This socket holds a powered leg on an above-knee amputee's thigh by suction. Heights are measured up the thigh from the knee axis.
- Room inside, for the limb and the plate under it: radius 36 mm at 77 mm, 47 at 96, 56 at 117, 64 at 141 and 72 at 195, then widening by 4°. The rim must stay below 265 mm on the inner side and 300 mm on the outer.
- Below: a metal receiver with its top at 68 mm. A 70 mm plate inside stands on it with four legs, 11 mm across and 9 mm long, on a 36 mm square.
- Twenty electrodes with M3 studs and 12 mm heads, in pairs every 36°, at 206 and 240 mm.
- A 44 × 28 mm signal module on the outer side at 223 mm. Its lead runs down to the knee.
- A guard slides up over the studs and stops at 249 mm.
- A valve with a 16 mm neck, 8 mm long, near the limb's end.
- Loads: 2,240 N along the thigh, 85 N m at the knee.
- Airtight against skin. Ten a year, no moulds.

The shape follows one limb and ten a year don't pay for a mould, so the socket is sintered in PA12. Sintered nylon is porous, so lacquer closes its pores. The holes through it must be sealed too, or the suction is lost: the electrodes' studs are bedded in silicone, the plate and the valve are bonded in, and a rubber pad covers the plate's screws.

The shell is 4 mm thick, measured radially. Where it leaves the floor, 85 N m and 2,240 N together give less than 10 MPa, which is low for this nylon. The floor is 9 mm, as long as the plate's legs. These pass through 11.4 mm holes, so the screws clamp metal on metal and the nylon can't creep under them.

Flat 14 mm seats, 5.5 mm thick, give each electrode and its nut a square bearing on the curved wall. The module has a flat pad too. The valve sits in a 26 mm boss, 8 mm deep, at 108 mm. Its face is at a radius of 61.5 mm, about 5 mm outside the wall, so that its inner end lies within the wall. At 58 mm the boss would stand about 3 mm into the limb's room, and its hard edge would press on the limb. Two small bridges take ties for the lead, and a ledge at 249 mm stops the guard. The rim dips to about 255 mm on the inner side, clear of the groin.

The model, in CadQuery:

```python
"""Thigh socket."""

import math
import cadquery as cq

FOUR_HOLE = 36
RECEIVER_TOP = 68
SOCKET_CURVE = [(35, RECEIVER_TOP), (42, 79), (51, 96), (60, 117), (68, 141), (73, 166), (76, 195)]
SOCKET_FLARE, SOCKET_LENGTH, SOCKET_WALL, SOCKET_FLOOR = 4, 290, 4, 9
ANCHOR_LEG = 11
VALVE_AT, VALVE_PORT, VALVE_BOSS, VALVE_GRIP = (50, 108, 61.5, 23), 16, 26, 8  # angle, distance, radius, slope; the boss ends within the wall
GUARD, GUARD_GAP, GUARD_WALL = (196, 249), 5.5, 1.5  # from, to
ELECTRODE_PAIRS, ELECTRODE_RINGS, ELECTRODE_D = 10, (206, 240), 12
EMG_BOX, EMG_AT, EMG_RADIUS = (44, 28, 9), 223, 78.5
SOCKET_TIES = [(106, 55.2, 23), (170, 73.2, 8)]  # distance, radius, slope
TIE_HEIGHT = 4


def polar(radius, angle, centre=(0, 0)):
    return centre[0] + radius * math.cos(math.radians(angle)), centre[1] + radius * math.sin(math.radians(angle))


def spaced(count):
    return [k * 360 / count for k in range(count)]


def tie_bridge(place):
    """A bar on two posts for cable ties; the cable runs along the place's X."""
    posts = place.workplane(offset=-0.5).pushPoints([(-3.25, 0), (3.25, 0)]).rect(2.5, 4).extrude(TIE_HEIGHT + 0.5)
    bar = place.workplane(offset=TIE_HEIGHT - 1.8).rect(9, 4).extrude(1.8)
    return posts.union(bar)


def socket_radius(z):
    return SOCKET_CURVE[-1][0] + (z - SOCKET_CURVE[-1][1]) * math.tan(math.radians(SOCKET_FLARE))


def on_socket(angle, z, radius, slope=0):
    """A place on the socket with Z pointing out of its wall and X toward the knee."""
    s, c = math.sin(math.radians(slope)), math.cos(math.radians(slope))
    return cq.Workplane(cq.Plane(
        origin=(*polar(radius, angle), z),
        xDir=(*polar(-s, angle), -c),
        normal=(*polar(c, angle), -s),
    ))


ELECTRODES = [on_socket(a + 108, z, socket_radius(z) + 0.5) for a in spaced(ELECTRODE_PAIRS) for z in ELECTRODE_RINGS]
ELECTRODE_GRIP = SOCKET_WALL + 1.5
EMG = on_socket(90, EMG_AT, EMG_RADIUS, SOCKET_FLARE)
SOCKET_BRIDGES = [on_socket(90, *tie) for tie in SOCKET_TIES]
VALVE = on_socket(*VALVE_AT)


def guard_section(z, grow=0):
    """Round the electrodes' studs, and over the muscle signal module and its plugs."""
    r = socket_radius(z)
    large, small = r + GUARD_GAP + grow, 7 + grow
    x, y = centre = (22, r + 4.5)
    # where the straight flanks touch both arcs
    touch = math.degrees(math.atan2(y, x) + math.asin((large - small) / math.hypot(x, y))) - 90
    x0, y0 = polar(large, touch)
    x1, y1 = polar(small, touch, centre)
    x2, y2 = polar(small, (touch + 90) / 2, centre)
    return (
        cq.Workplane("XY", origin=(0, 0, z))
        .moveTo(x0, y0)
        .lineTo(x1, y1)
        .threePointArc((x2, y2), (x, y + small))
        .lineTo(-x, y + small)
        .threePointArc((-x2, y2), (-x1, y1))
        .lineTo(-x0, y0)
        .threePointArc((0, -large), (x0, y0))
        .close()
    )


def revolved(curve, wall):
    return (
        cq.Workplane("XZ")
        .spline(curve, tangents=[polar(1, 58), polar(1, 90 - SOCKET_FLARE)])
        .lineTo(socket_radius(SOCKET_LENGTH) - wall, SOCKET_LENGTH)
        .lineTo(0, SOCKET_LENGTH)
        .lineTo(0, curve[0][1])
        .close()
        .revolve(360, (0, 0, 0), (0, 1, 0))
    )


floor = RECEIVER_TOP + SOCKET_FLOOR
hollow = [(36, floor)] + [(r - SOCKET_WALL, z) for r, z in SOCKET_CURVE[2:]]
part = revolved(SOCKET_CURVE, 0).cut(revolved(hollow, SOCKET_WALL))

# the brim dips on the inner side
part = part.cut(cq.Workplane("YZ").moveTo(-50, SOCKET_LENGTH + 260).circle(590 / 2).extrude(120, both=True))

for place in ELECTRODES:
    part = part.union(place.circle((ELECTRODE_D + 2) / 2).extrude(-ELECTRODE_GRIP))
for place in ELECTRODES:
    part = part.cut(place.circle(1.7).extrude(1.5 * ELECTRODE_GRIP, both=True))

emg_outline = cq.Sketch().rect(EMG_BOX[0], EMG_BOX[1]).vertices().fillet(4)
part = part.union(EMG.placeSketch(emg_outline).extrude(-4))

for place in SOCKET_BRIDGES:
    part = part.union(tie_bridge(place))

part = part.union(
    guard_section(GUARD[1], GUARD_WALL).moveTo(0, 0).circle(socket_radius(GUARD[1]) - 1).extrude(2)
)

part = part.union(VALVE.circle(VALVE_BOSS / 2).extrude(-VALVE_GRIP))
part = part.cut(VALVE.circle(VALVE_PORT / 2).extrude(-VALVE_GRIP - 2))

part = part.cut(
    cq.Workplane("XY", origin=(0, 0, RECEIVER_TOP))
    .rarray(FOUR_HOLE, FOUR_HOLE, 2, 2)
    .circle((ANCHOR_LEG + 0.4) / 2)
    .extrude(SOCKET_FLOOR)
)

result = part
```
